The middle of a robot's forearm joins a hub at the elbow to a neck at the wrist and lets motor leads pass inside. Hub and neck end in facing collars, 124 mm across and 295 mm apart. From each a spigot 103.4 mm in diameter reaches 24 mm inward. Each spigot has eight M6 threads, 45 degrees apart, and two holes at 22.5 and 202.5 degrees for 5 mm dowels that are driven in from outside, all 12 mm from the collar. While the arm accelerates, the piece sees up to 500 N m in bending and 210 N m in twist. Every kilogram here loads the shoulder and elbow drives. One is needed for each of 60 arms a year.

Aluminium pipe is nearly the finished part: 6061-T6, 114.3 mm outside with a 6 mm wall, cut to 295 mm. It is faced and bored at both ends on the lathe, then drilled in a jig. The jig leaves the dowel holes at 4.8 mm, since an m6 dowel has only 0.01 to 0.02 mm of play in the finished ones. They are reamed together with the spigots' holes once the faces seat and the screws are tight, and the pipe's are then opened to 5.02 mm.

Each end is bored to 103.5 mm for 26 mm, 0.1 mm over the spigot and 2 mm deeper, so that the pipe's faces seat on the collars. Eight 6.6 mm holes and two reamed dowel holes lie 12 mm from each end.

That ring of holes is the weakest section. The wall is 5.4 mm there and the holes take about a fifth of it, which leaves some 39,000 mm³: 500 N m gives 13 MPa. If the screws slip, the two dowels carry the twist at 1.93 kN each, 71 MPa on the wall. They must then also keep the pipe from tipping over its own edge, 57 mm from its axis: at the worst turn of the forearm, 500 N m pulls one of them with 5.3 kN. With the twist that makes 5.6 kN. The wall bears this at 208 MPa, as 6061-T6 yields near 240 MPa, but the dowel sees 286 MPa in shear and must be a hardened one. The thickness is thus set more by stiffness and by the dowels than by bending strength.

The part in FreeCAD (millimetres):

```python
"""Forearm tube along z, which counts from the elbow's axis: the hub's collar lies at z = 250 and the neck's at 545."""

import math

import FreeCAD as App
import Part
from FreeCAD import Vector

CLEAR = {3: 3.4, 4: 4.5, 5: 5.5, 6: 6.6, 8: 9, 10: 11, 12: 13.5, 16: 17.5, 20: 22}
LEAD = 0.5  # lead-in chamfer of seats
SLIP = 0.02
TUBE_D = 114.3
TUBE_WALL = 6
TUBE_X = (250, 545)
TUBE_SCREW = 12
TUBE_SCREWS = tuple(range(0, 360, 45))
TUBE_GRIP = 24
TUBE_RINGS = (TUBE_X[0] + TUBE_SCREW, TUBE_X[1] - TUBE_SCREW)
TUBE_DOWELS = (22.5, 202.5)
TUBE_BORE = TUBE_D - 2 * TUBE_WALL
TUBE_SEAT = 103.5
FOREARM_TUBE = [
    (TUBE_SEAT / 2, TUBE_X[0] + LEAD),
    (TUBE_SEAT / 2 + LEAD, TUBE_X[0]),
    (TUBE_D / 2, TUBE_X[0]),
    (TUBE_D / 2, TUBE_X[1]),
    (TUBE_SEAT / 2 + LEAD, TUBE_X[1]),
    (TUBE_SEAT / 2, TUBE_X[1] - LEAD),
    (TUBE_SEAT / 2, TUBE_X[1] - TUBE_GRIP - 2),
    (TUBE_BORE / 2, TUBE_X[1] - TUBE_GRIP - 3),
    (TUBE_BORE / 2, TUBE_X[0] + TUBE_GRIP + 3),
    (TUBE_SEAT / 2, TUBE_X[0] + TUBE_GRIP + 2),
]


def half_section(profile):
    points = [Vector(r, 0, z) for r, z in profile]
    return Part.Face(Part.makePolygon(points + points[:1]))


def drill(angle, radius, z, d, depth):
    """A drill that enters a cylinder about z from outside, toward the axis."""
    way = Vector(math.cos(math.radians(angle)), math.sin(math.radians(angle)), 0)
    return Part.makeCylinder(d / 2, depth, way * radius + Vector(0, 0, z), way * -1)


pipe = half_section(FOREARM_TUBE).revolve(Vector(0, 0, 0), Vector(0, 0, 1), 360)

holes = []
for angles, d in ((TUBE_SCREWS, CLEAR[6]), (TUBE_DOWELS, 5 + SLIP)):
    for angle in angles:
        for z in TUBE_RINGS:
            holes.append(drill(angle, TUBE_D / 2 + 1, z, d, TUBE_WALL + 3))

result = pipe.cut(holes)
Part.show(result)
```
